- Holds the upper end of the contact spring in a pole-mounted fuse cutout and keeps rain off the contact below.
- Datum: the M8 bolt axis at the top face of a copper contact strip, 30 mm wide, on which this part lies. The strip turns upward 24.5 mm behind the bolt, with a 3 mm inside radius.
- A 6 mm rivet passes through the stack 16 mm in front.
- Spring: 23 mm outside, centred 96 mm in front. Its upper end must sit 1 mm above the datum, and it pushes up with 60 N. The seat should barely give.
- A 7 mm guide pin slides through the spring's centre. Its 12 mm head lands on top of this part when the holder drops out.
- A terminal tab, 30 mm wide, is clamped on top as far as 36 mm in front. The bolt's head lies on the tab. Its square neck, up to 8.58 mm across and 5 mm long, passes through the tab's 4 mm and 1 mm into this part.
- The part carries no current.
- Sun, rain, salt, -40 to +40 °C; 20,000 pieces a year.

The spring pushes up 60 mm beyond the tab that holds this part down, so stiffness decides the shape.

- **Channel section:** 2 mm sheet, 44 mm wide, with sides folded down to 22 mm overall. A flat strip of that width would rise by 60 × 60³/(3 × 193,000 × 29) = 0.8 mm and slacken the spring. The folded sides make the bend negligible.
- **Cover:** the sides also shelter the contact, with 5 mm between them and the strip. The front reaches 116 mm, past the spring.
- **Spring seat:** a pocket pressed 1 mm upward centres the 23 mm coil. Rain runs round its raised top, not into the pin's hole.
- **Pin hole:** 8 mm, so the 7 mm pin slides freely and its 12 mm head still lands.
- **Rear end:** it stops 21.5 mm behind the bolt, where the strip's bend begins.
- **Material:** stainless 304 needs no coating that a moving pin could wear through. A progressive die embosses, pierces and folds it.

The model, in OpenSCAD:

```openscad
// Hood.

$fn = 96;

TUBE_X = -157;
BOLT_X = -61;
HOOD_T = 2;
HOOD_W = 44;
HOOD_H = 22;
HOOD_FRONT = -116;
HOOD_BACK = 21.5;
HOOD_R = 2;
HOOD_CORNER = 10;
RIVET_X = -16;
RIVET_HOLE = 6.3;
DIMPLE_H = 1;
GUIDE_HOLE = 8;
SPRING_D = 23;
SQUARE_HOLE = 9;
SOCKET_X = TUBE_X - BOLT_X;
eps = 0.01;

// The bend's outline at a radius, open-ended below the hood.
module bend(radius) {
    core = HOOD_W - 2 * (HOOD_R + HOOD_T);
    offset(r = radius)
        translate([-core / 2, -HOOD_R - HOOD_H])
            square([core, HOOD_H]);
}

// The hood from the side, with the lower corners of its ends rounded.
module side() {
    hull() {
        for (x = [HOOD_FRONT + HOOD_CORNER, HOOD_BACK - HOOD_CORNER])
            translate([x, HOOD_T - HOOD_H + HOOD_CORNER])
                circle(r = HOOD_CORNER);
        translate([HOOD_FRONT, 0])
            square([HOOD_BACK - HOOD_FRONT, HOOD_T + eps]);
    }
}

// A U along x that opens downward, the inside of its web on z = 0.
module channel() {
    intersection() {
        translate([HOOD_FRONT - eps, 0, 0])
            rotate([90, 0, 90])
                linear_extrude(HOOD_BACK - HOOD_FRONT + 2 * eps)
                    difference() {
                        bend(HOOD_R + HOOD_T);
                        bend(HOOD_R);
                    }
        rotate([90, 0, 0])
            linear_extrude(HOOD_W + 2 * eps, center = true)
                side();
    }
}

// the spring's seat, raised so that rain runs round it
module dimple(level) {
    translate([SOCKET_X, 0, level - eps])
        cylinder(h = DIMPLE_H + eps, r1 = SPRING_D / 2 + DIMPLE_H + eps, r2 = SPRING_D / 2);
}

module hole(x, d) {
    translate([x, 0, -eps])
        cylinder(h = HOOD_T + DIMPLE_H + 2 * eps, d = d);
}

module hood() {
    difference() {
        union() {
            channel();
            dimple(HOOD_T);
        }
        dimple(0);
        translate([-SQUARE_HOLE / 2, -SQUARE_HOLE / 2, -eps])
            cube([SQUARE_HOLE, SQUARE_HOLE, HOOD_T + 2 * eps]);
        hole(RIVET_X, RIVET_HOLE);
        hole(SOCKET_X, GUIDE_HOLE);
    }
}

hood();
```
